- Carries the emergency stop button in the side of a small robot's body.
- The button has a 16 mm threaded barrel with a flat on top, 7.4 mm from its axis. A 20 mm collar bears on the outside and a 20 mm ring nut on the inside.
- The body there is two plates, each 6 mm thick, 23 mm apart. The button's axis lies midway between them.
- Both plates have a notch 26.6 wide and 3 deep, with two M2 threads at mid-thickness, 18 mm apart. Upper and lower threads are 29 mm apart.
- People hit this button in a hurry: allow 100 N straight in. It is released by turning, and the barrel must not turn with it.
- One per robot, ten robots a year.

What matters is that the button neither gives way nor turns. A flat aluminium panel of 35 x 26 x 3 mm fills the notches and rests against their backs, so a blow goes into the plates and not into the screws. Four countersunk M2 screws hold it in place.

The hole is 16.2 mm across, with a flat 7.5 mm from its axis. The flat stops the barrel from turning when the head is twisted free. A laser cuts it in the same pass as the outline, which a drill could not do.

Beside the hole 4.9 mm of metal is left on each side. Taking the screws as the supports, to be safe, 100 N gives 100 x 29 / 4 = 725 N mm on 14.7 mm³, or 49 MPa, well under the alloy's yield. The screw heads clear the collar by nearly 5 mm. The panel is anodised black, so that a red button stands out.

The part in FreeCAD (millimetres):

```python
"""Stop panel. x points up and z outward; z = 0 rests against the backs of the notches, and the button's axis is the z axis."""

import math

import FreeCAD as App
import Part
from FreeCAD import Vector

PLATE_THICK, PLATE_GAP = 6, 23
BODY_DEPTH = 2 * PLATE_THICK + PLATE_GAP
BRACKET_THICK = 3
FLANGE_WIDTH = 26
FLANGE_PITCH = 18
BRACKET_PITCH = BODY_DEPTH - PLATE_THICK
M2_CLEAR = 2.4
M2_SINK_D = 4.5
STOP_D = 16
STOP_FLAT = 7.4
STOP_PLAY = 0.2


def screw_holes(name):
    """Centres of the countersunk holes: the stop panel has two above and two below. The other names are of other brackets in the robot."""
    levels, rows = (1,) if name == "Opening bracket" else (-1, 1), (0,) if name == "Strip bracket" else (-1, 1)
    return [(i * BRACKET_PITCH / 2, j * FLANGE_PITCH / 2) for i in levels for j in rows]


def stop_section(play=0):
    """The barrel of a 16 mm panel button, with its flat on top."""
    radius = (STOP_D + play) / 2
    flat = STOP_FLAT + play / 2
    y = math.sqrt(radius**2 - flat**2)
    start, end = Vector(flat, y, 0), Vector(flat, -y, 0)
    arc = Part.Arc(start, Vector(-radius, 0, 0), end).toShape()
    return Part.Face(Part.Wire([arc, Part.LineSegment(end, start).toShape()]))


hole = stop_section(STOP_PLAY).extrude(Vector(0, 0, BRACKET_THICK))
panel = Part.makeBox(BODY_DEPTH, FLANGE_WIDTH, BRACKET_THICK, Vector(-BODY_DEPTH / 2, -FLANGE_WIDTH / 2, 0))
panel = panel.cut(hole)

sink_depth = (M2_SINK_D - M2_CLEAR) / 2  # 90 degree countersink
for x, y in screw_holes("Stop panel"):
    panel = panel.cut(Part.makeCylinder(M2_CLEAR / 2, BRACKET_THICK, Vector(x, y, 0)))
    panel = panel.cut(Part.makeCone(M2_CLEAR / 2, M2_SINK_D / 2, sink_depth, Vector(x, y, BRACKET_THICK - sink_depth)))

result = panel
Part.show(result)
```
